- Holds three graphite brushes on the bare track of an upright coil, 124 mm across with turns 2.5 mm apart, and passes on 12 A from each. It travels along the coil.
- Datum: coil axis, with z = 0 in the brushes' mid-plane.
- Brush: 36 mm wide; tip 2.5 mm thick from radius 62 to 75, body 10 mm thick to radius 88, its two upright rear edges chamfered 2.5 mm to clear a pocket's corner radii. It wears 5 mm and must be able to give back 3 mm. Its face may rock 0.18 mm in all.
- Behind each brush: an 8 mm spring, 5.6 N, ending at radius 102.
- On top: a flat lid, and from each brush a braid with an M4 lug.
- Copper bar at y = 105: M5 screws at x = ±24, 4 mm dowels at x = ±36. Screw heads 8 mm across stand on it, 50 mm to one side and 52 mm to the other.
- A fixed strap passes at x = 72.
- 1,200 a year, in dusty air up to 40 °C.

Precise pockets in a good conductor suggest free-cutting brass, milled and tinned; a casting would need its pockets milled all the same.

A 36 mm tip spans 33.8° of the track, so the pockets stand 35° apart. They are open on top for loading. Each is 36.1 mm wide and 10.06 mm deep. With 0.06 mm of play on a 13 mm body, the face, 19.5 mm from the body's middle, rocks ±0.09 mm.

A lip at the pocket's front lets the thin tip pass and stops the body of a worn brush. Otherwise 10 mm of graphite could reach the track and short several turns. At the back, the pocket ends 3 mm behind a new brush.

The front is hollowed to radius 66, 4 mm off the track. The sides end at 68 mm, 4 mm from the strap, and the rear corners are cut away for the bar's screw heads. Fins 7 mm high underneath give the brushes' heat to the air.

CAD program (build123d, mm):

```python
"""Brush holder."""

import math
from functools import cache
from build123d import *

RIGHT, LEFT, REAR, FRONT, UP, DOWN = (Vector(v) for v in ((1, 0, 0), (-1, 0, 0), (0, 1, 0), (0, -1, 0), (0, 0, 1), (0, 0, -1)))
BOTH = (-1, 1)
ORIGIN = [(0, 0, 0)]
PITCH = {3: 0.5, 4: 0.7, 5: 0.8, 6: 1, 8: 1.25, 10: 1.5, 12: 1.75, 22: 1.5}
TAP_DRILL = {3: 2.5, 4: 3.3, 5: 4.2, 6: 5, 8: 6.8, 10: 8.5}
DOWEL_D = 4
BOARD_Y = 108
BRUSH_BAR_T = 3
HOLDER_Y = BOARD_Y - BRUSH_BAR_T  # the holders' backs
HOLDER_BORE, HOLDER_CORNERS = 132, ((56, 38), (68, 55), (68, 82), (40, HOLDER_Y))  # its right half, from the coil's axis
HOLDER_SCREW_X = 24
HOLDER_THREAD = (5, 11)
HOLDER_DOWEL_X = 36
HOLDER_DOWEL_SUNK = 7
LID_THREAD = (4, 9)
HOLDER_FLOOR, FIN_GAPS, FIN_PITCH, FIN_GAP, FIN_H = -16, 11, 10, 6, 7
BRUSH_W = 36
BRUSH_T = 10
BRUSH_ANGLES = (-35, 0, 35)
BRUSH_PLAY, BRUSH_LID_PLAY = 0.1, 0.06  # in width and in thickness
BRUSH_NOSE = 58
BRUSH_SHOULDER = 75
BRUSH_BACK = 88
BRUSH_WEAR, BRUSH_GIVE = 5, 3  # a new brush can move so far forward and back; the track stands within 1.5 of its place
POCKET_R, POCKET_LIP = 2, -2  # a worn brush's shoulder stops on the lip, over which its tip passes
POCKET_Y = (BRUSH_SHOULDER - BRUSH_WEAR - POCKET_R, BRUSH_BACK + BRUSH_GIVE)
SPRING_SLOT_W, SPRING_END = 12, 102
SHUNT_SCREW = (15, 96)


def at(point, z=UP, x=None):
    """The place of a piece whose own z and x axes point these ways."""
    return Location(Plane(origin=point, x_dir=x if x is not None else REAR if abs(z.X) > 0.5 else RIGHT, z_dir=z))


def span(size, middle=0):
    return middle - size / 2, middle + size / 2


def block(x, y, z, mode=Mode.ADD):
    """A box between three pairs of limits."""
    with Locations((sum(x) / 2, sum(y) / 2, sum(z) / 2)):
        Box(abs(x[1] - x[0]), abs(y[1] - y[0]), abs(z[1] - z[0]), mode=mode)


def boss(d, length, points=ORIGIN, way=UP, mode=Mode.ADD):
    """A cylinder from each point."""
    with Locations(*[at(p, way) for p in points]):
        Cylinder(d / 2, length, align=(Align.CENTER, Align.CENTER, Align.MIN), mode=mode)


def drill(d, depth, points=ORIGIN, way=UP):
    boss(d, depth, points, way, Mode.SUBTRACT)


def tap(size, depth, points=ORIGIN, way=UP):
    """A blind thread; its core hole goes three pitches deeper."""
    drill(size, depth, points, way)
    drill(TAP_DRILL[size], depth + 3 * PITCH[size], points, way)


POCKET_TOP = (BRUSH_T + BRUSH_LID_PLAY) / 2
LID_SCREWS = [Vector(math.copysign(SHUNT_SCREW[0], angle), SHUNT_SCREW[1]).rotate(Axis.Z, angle) for angle in BRUSH_ANGLES]


def holder_plan():
    with BuildSketch() as plan:
        Polygon(*HOLDER_CORNERS, *[(-x, y) for x, y in reversed(HOLDER_CORNERS)], align=None)
        Circle(HOLDER_BORE / 2, mode=Mode.SUBTRACT)
    return plan.sketch


@cache
def make_brush_holder():
    """Origin: the coil's axis, at which its three pockets aim. Cooling fins below."""
    width, turns = BRUSH_W + BRUSH_PLAY, [Rot(0, 0, angle) for angle in BRUSH_ANGLES]
    with BuildPart() as holder:
        extrude(Plane.XY.offset(HOLDER_FLOOR) * holder_plan(), amount=POCKET_TOP - HOLDER_FLOOR)
        with BuildSketch(), Locations(*turns):
            for wide, (front, back) in ((width, POCKET_Y), (SPRING_SLOT_W, (BRUSH_SHOULDER, SPRING_END))):
                with Locations((0, (front + back) / 2)):
                    RectangleRounded(wide, back - front, POCKET_R)
        extrude(amount=POCKET_TOP, both=True, mode=Mode.SUBTRACT)
        with Locations(*turns):
            block(span(width), (BRUSH_NOSE, BRUSH_SHOULDER), (POCKET_LIP, POCKET_TOP), Mode.SUBTRACT)
        with GridLocations(FIN_PITCH, 0, FIN_GAPS, 1):
            block(span(FIN_GAP), (0, HOLDER_Y), (HOLDER_FLOOR, HOLDER_FLOOR + FIN_H), Mode.SUBTRACT)
        tap(*HOLDER_THREAD, [(s * HOLDER_SCREW_X, HOLDER_Y, 0) for s in BOTH], FRONT)
        drill(DOWEL_D, HOLDER_DOWEL_SUNK + 1, [(s * HOLDER_DOWEL_X, HOLDER_Y, 0) for s in BOTH], FRONT)
        tap(*LID_THREAD, [p + UP * POCKET_TOP for p in LID_SCREWS], DOWN)
    return holder.part


result = make_brush_holder()
```
